The yoke at the base of a survey arm has a bare milled corner at the front, where the arm lies down over it, and this trim piece covers the corner over a width of about 60 mm. Take the yoke's flat lip as z = 0 and the tilt axis as x = 0: the lip runs from the edge of a round recess at x = 47 to a vertical front face at x = 58, and has two M3 threads at x = 53, y = ±16. With the arm against its stop, a cap on it comes down to 3.7 mm above the lip as far out as x = 50. On the way there its edge passes 5 mm above the lip at x = 52, and from x = 58 the arm stays 9 mm clear; two are needed a year, and they carry no load.

The arm's cap decides the profile. Up to x = 52 the pad is only a 3 mm ledge, which leaves 0.7 mm under the cap at the stop. Past that there is more room, so it rises to 5 mm and rounds the corner with more body.

It then turns down over the yoke's front face for 11 mm, with 0.3 mm of play so that a printed part always seats on the lip. Its outer face is curved, with a shallow groove 1 mm high running round it.

Two M3 button screws hold it through 3 mm of material. Their heads sit in 6.5 mm counterbores cut into the slope. They are 1.65 mm high and so end 4.65 mm above the lip, and the cap's edge passes over them.

With no load and a stepped, curved shape, PA12 printed from powder is the simple choice. It is painted white.

The part in build123d (millimetres):

```python
"""Yoke pad. Here z = 0 is the height of the tilt axis, and the yoke's lip lies at z = -78."""

import math
from dataclasses import dataclass, replace
from build123d import *

BOSS_D = 9.5
PITCH = {2: 0.4, 2.5: 0.45, 3: 0.5, 4: 0.7, 5: 0.8, 6: 1}
CLEARANCE = {2: 2.4, 2.5: 2.9, 3: 3.4, 4: 4.5, 5: 5.5, 6: 6.6}  # ISO 273 medium
COUNTERBORE = {2: 4.4, 2.5: 5.2, 3: 6.5, 4: 8, 5: 9.5, 6: 11}
CAP = "ISO4762"
BUTTON = "ISO7380"
YOKE_LIP = -78
DRUM_R = 58
CUT, KEEP = Mode.SUBTRACT, Mode.INTERSECT
ABOVE, BELOW = (Align.CENTER, Align.CENTER, Align.MIN), (Align.CENTER, Align.CENTER, Align.MAX)
AXES = {"x": Vector(1, 0, 0), "y": Vector(0, 1, 0), "z": Vector(0, 0, 1)}


def direction(way):
    return AXES[way[1]] * (1 if way[0] == "+" else -1)


def point(axis, level, u=0, v=0):
    """A point of the plane square to an axis; u and v are the other two coordinates in the order x, y, z."""
    return Vector({"x": (level, u, v), "y": (u, level, v), "z": (u, v, level)}[axis])


def facing(way, level, u=0, v=0, heading=0):
    """A place on that plane whose z points along way and whose x points to heading."""
    return Plane(point(way[1], level, u, v), point(way[1], 0, *polar(1, heading)), direction(way)).location


def polar(radius, angle, about=(0, 0)):
    return about[0] + radius * math.cos(math.radians(angle)), about[1] + radius * math.sin(math.radians(angle))


def outline(*corners):
    """Sketch of a polygon; a corner (u, v, r) is rounded."""
    points = [c[:2] for c in corners]
    if sum(a[0] * b[1] - a[1] * b[0] for a, b in zip(points, points[1:] + points[:1])) < 0:
        points.reverse()
    with BuildSketch(mode=Mode.PRIVATE) as sketch:
        Polygon(*points, align=None)
        for u, v, radius in (c for c in corners if len(c) == 3 and c[2]):
            fillet(sketch.vertices().sort_by_distance((u, v, 0))[0], radius)
    return sketch.sketch


def disc(diameter, about=(0, 0)):
    with BuildSketch(mode=Mode.PRIVATE) as sketch:
        with Locations(about):
            Circle(diameter / 2)
    return sketch.sketch


def laid(axis, level, sketch):
    plane = {"x": Plane.YZ.offset(level), "y": Plane.XZ.offset(-level), "z": Plane.XY.offset(level)}[axis]
    return sketch.face().moved(plane.location)


def slab(axis, start, end, sketch, mode=Mode.ADD):
    """Extrudes a sketch along an axis from start to end."""
    extrude(laid(axis, min(start, end), sketch), abs(end - start), dir=AXES[axis], mode=mode)


@dataclass(frozen=True)
class Screws:
    """A set of screws. Each place lies on the tapped face, with z toward the head; grip is what is clamped."""
    thread: float
    length: float
    grip: float
    places: tuple
    head: str = CAP

    def at(self, *frames):
        return replace(self, places=tuple(frame * place for frame in frames for place in self.places))

    def __add__(self, other):
        return replace(self, places=self.places + other.places)

    def without(self, other):
        return replace(self, places=tuple(place for place in self.places if all((place.position - taken.position).length > 1 for taken in other.places)))

    @property
    def depth(self):
        return math.ceil(self.length - self.grip + 3.5 * PITCH[self.thread])

    @property
    def heads(self):
        return [place * Pos(0, 0, self.grip) for place in self.places]

    def tap(self, depth=None):
        with Locations(*self.places):
            Cylinder(self.thread / 2, depth or self.depth, align=BELOW, mode=CUT)

    def clear(self, sink=0):
        with Locations(*self.places):
            Cylinder(CLEARANCE[self.thread] / 2, self.grip, align=ABOVE, mode=CUT)
        if sink:
            with Locations(*self.heads):
                Cylinder(COUNTERBORE[self.thread] / 2, sink, align=ABOVE, mode=CUT)

    def bosses(self, skin, reach=60):
        """Hollow bosses from the tapped face out to a cover's skin."""
        for place in self.places:
            add(Solid.make_cylinder(BOSS_D / 2, reach, Plane(place)) & skin)
        self.clear(sink=reach)

    def threads(self, depth=None):
        return [{"male": False, "d": self.thread, "pitch": PITCH[self.thread], "from": list(place.position),
                 "to": list((place * Pos(0, 0, -(depth or self.depth))).position)} for place in self.places]


def screws(thread, length, grip, way, level, spots, head=CAP):
    return Screws(thread, length, grip, tuple(facing(way, level, *spot) for spot in spots), head)


def cover_screws(way, level, spots):
    return screws(3, 8, 3, way, level, spots, BUTTON)


def skin(rows, inset=0, mode=Mode.ADD):
    """Lofts a sculpted body through rows; an inset one is the room inside, and runs out at both ends."""
    sections = []
    for k, (z, x0, x1, y0, y1, *radii) in enumerate(rows):
        z += inset / 8 * ((k == len(rows) - 1) - (k == 0))
        x0, x1, y0, y1, front, rear = x0 + inset, x1 - inset, y0 + inset, y1 - inset, radii[0] - inset, radii[-1] - inset
        sections.append(laid("z", z, outline((x0, y0, rear), (x1, y0, front), (x1, y1, front), (x0, y1, rear))))
    loft(sections, mode=mode)


PAD_SCREWS = cover_screws("+z", YOKE_LIP, [(53, -16), (53, 16)])

ledge = YOKE_LIP + PAD_SCREWS.grip  # clears the arm's cap when the arm is against its stop
with BuildPart() as pad:
    slab("z", YOKE_LIP - 11, YOKE_LIP + 5, disc(164, (-14, 0)))
    slab("y", -30, 30, outline((48, YOKE_LIP), (DRUM_R + 0.3, YOKE_LIP), (DRUM_R + 0.3, YOKE_LIP - 11), (70, YOKE_LIP - 11), (70, YOKE_LIP - 1),
                               (62, YOKE_LIP + 5), (57, YOKE_LIP + 5), (52, ledge), (48, ledge)), KEEP)
    with BuildSketch(Plane.XY.offset(YOKE_LIP - 6)):
        add(disc(170, (-14, 0)))
        add(disc(162.4, (-14, 0)), mode=CUT)
    extrude(amount=1, mode=CUT)
    PAD_SCREWS.clear(sink=5)

result = pad.part
```
